A levelling rod holds the robot's wrist upright through this piece, which is fixed to the wrist's side. It rides at the far end of the arm, so every kilogram costs payload.

Datum: the wrist's pivot axis; X outward, Z up, Y along the axis. The wrist offers a milled face at Y −182, about 230 by 56, centred at X 220, Z −162. It has four M12 threads at 136 by 28 and two 16 mm pins 196 apart along X, all about that centre. The pins stand out 25. The one at X 122 is a round, unhardened dowel; the one at X 318 has a diamond head, which bears only up and down, on lands 4 wide. The wrist is aluminium.

The rod's pin belongs at X 403.3, Z 188.1. It is 30 in diameter with an M12 screw through it, and its 46 mm spacer bears at Y −230. A motor stands alongside, so nothing may come inside Y −182.

At worst the rod pulls or pushes 21.7 kN, 10° above X. That is the tilt drive's peak of 2,500 N m, through a 445 mm crank at 15° to the rod; the rated 1,000 N m gives 8.7 kN. Build rate: 200 a year.

The rod's line passes 313 mm from the middle of the foot, so 21.7 kN puts 6.8 kN m on the joint. Leaving the screws' friction aside, the two pins share that as a couple: 6,790 / 0.196 = 34.6 kN each. If the round one also takes the whole push, it carries about 44 kN, or 219 MPa of shear in a 16 mm pin, which is too near the yield of unhardened steel.

The pins offered, one soft and one with a diamond head, would not hold this load. The diamond head would press 34.6 kN on 4 by 25 mm of the lever's hole, or 346 MPa, and the aluminium yields at about 165 MPa. So I ask the wrist's designer for hardened round dowels in both places, 16 by 50 (ISO 8734), and for holes that are at first only drilled to 15 mm. The lever's two pin holes are drilled to 15 mm as well. A jig then sets the rod's bore true to the wrist's axis, the screws clamp the lever, and both holes are opened and reamed to 16 mm through lever and wrist together, 25 deep in the wrist, so that two round pins fit. Either pin may take the whole push, and the worst pressure is then 44,000 / (16 × 25) = 110 MPa. From then on lever and wrist are a pair: they carry one number, and are replaced together. The four M12 screws clamp, and keep the foot from tipping, since the rod runs outside its face.

I choose A356 aluminium, sand cast flat and heat treated to T6, for its low mass. The piece is an open triangle 28 thick, 30 at the foot, with a large window where the metal would do little. The foot stands 2 mm proud of the plate, so only the foot has to be milled to meet the wrist.

At the pin a boss reaches 18 mm further out, to Y −230. It has a 30 mm bore, 10 deep, and an M12 thread right through. The screw holes have faces sunk 4 mm for hardened washers, which keep the heads from pressing into the aluminium.

CAD program (CadQuery, mm):

```python
"""Wrist lever. Open triangle from the wrist up to the rod."""

import math
import cadquery as cq

FLANGE = (220, -262)  # from the wrist pivot
LEVER, LEVER_RISE = 445, 25
ROD_Y = -252


def polar(r, angle, about=(0, 0)):
    return (about[0] + r * math.cos(math.radians(angle)), about[1] + r * math.sin(math.radians(angle)))


LEVER_TIP = polar(LEVER, LEVER_RISE)
DRAFT = 1.5
STOCK = 4
LEAD_IN = 0.8
SLOPE = math.tan(math.radians(DRAFT))


def far(y, at=(0, 0)):
    """A face that looks to -Y, about the point (x, z)."""
    return cq.Workplane(cq.Plane((at[0], y, at[1]), (1, 0, 0), (0, -1, 0)))


def near(y, at=(0, 0)):
    """A face that looks to +Y, about the point (x, z)."""
    return cq.Workplane(cq.Plane((at[0], y, at[1]), (1, 0, 0), (0, 1, 0)))


def outline(corners):
    """A sketch through corners (x, y, radius)."""
    points = [(x, y) for x, y, r in corners]
    sketch = cq.Sketch().polygon([*points, points[0]])
    for x, y, r in corners:
        sketch = sketch.vertices(cq.selectors.NearestToPointSelector((x, y, 0))).fillet(r).reset()
    return sketch


def slab(corners, y0, y1):
    """A cast plate with the side view (x, z, radius): widest at y0, drafted toward y1."""
    if y1 > y0:
        plane, corners = near(y0), [(x, -z, r) for x, z, r in reversed(corners)]
    else:
        plane = far(y0)
    return plane.placeSketch(outline(corners)).extrude(abs(y1 - y0), taper=DRAFT)


ROD_PIN_D = 30
EYE_T = 40
EYE_GAP = 2

WRIST_FAR = -182
LEVER_LINE = -162
LEVER_DOWELS = [(-98, 0), (98, 0)]
LEVER_SUNK = 4  # of the spot faces for the washers
LEVER_PLATE = [(85, -194, 20), (352, -194, 20), (372, 0, 300), (478, 205, 40), (400, 245, 40), (75, 45, 60)]
LEVER_WINDOW = [(135, -95, 15), (300, -95, 15), (312, 15, 100), (362, 150, 12), (130, 10, 20)]
LEVER_FOOT = [(98, -190, 12), (342, -190, 12), (342, -134, 12), (98, -134, 12)]
LEVER_OUT, LEVER_SEAT = WRIST_FAR - 30, ROD_Y + EYE_T / 2 + EYE_GAP
LEVER_CLAMPS = [(105, -70), (330, -70), (250, 115)]

# A drafted boss for the rod pin, 56 across where the casting stands proud of the machined face
boss_depth = LEVER_OUT - LEVER_SEAT + 6
boss = (
    far(LEVER_SEAT + boss_depth, LEVER_TIP)
    .circle(56 / 2 + 2 * SLOPE * (boss_depth + STOCK))
    .extrude(boss_depth, taper=math.degrees(math.atan(2 * SLOPE)))
)

# a piece of its own, so that a milling spindle reaches the motor's seat on the wrist
lever = (
    slab(LEVER_PLATE, WRIST_FAR - 2, LEVER_OUT)
    .faces("<Y").edges().fillet(8)
    .cut(slab(LEVER_WINDOW, LEVER_OUT - 1, WRIST_FAR))
    .union(slab(LEVER_FOOT, WRIST_FAR - 2, WRIST_FAR))
    .union(boss)
)

# Holes by which the casting is screwed to the machine's table; they stay open
lever = lever.copyWorkplane(far(LEVER_OUT)).pushPoints(LEVER_CLAMPS).hole(6.6)

# Foot: the pin holes are reamed to 16 together with the wrist's
foot = far(LEVER_OUT, (FLANGE[0], LEVER_LINE))
lever = lever.copyWorkplane(foot).pushPoints(LEVER_DOWELS).hole(15)
lever = lever.copyWorkplane(foot).rarray(136, 28, 2, 2).cboreHole(13.5, 26, LEVER_SUNK)

# Rod pin
lever = (
    lever.copyWorkplane(far(LEVER_SEAT))
    .pushPoints([LEVER_TIP])
    .cboreHole(12, ROD_PIN_D, 10)
    .faces("<Y").edges(cq.selectors.RadiusNthSelector(0)).chamfer(LEAD_IN)
)

result = lever
```
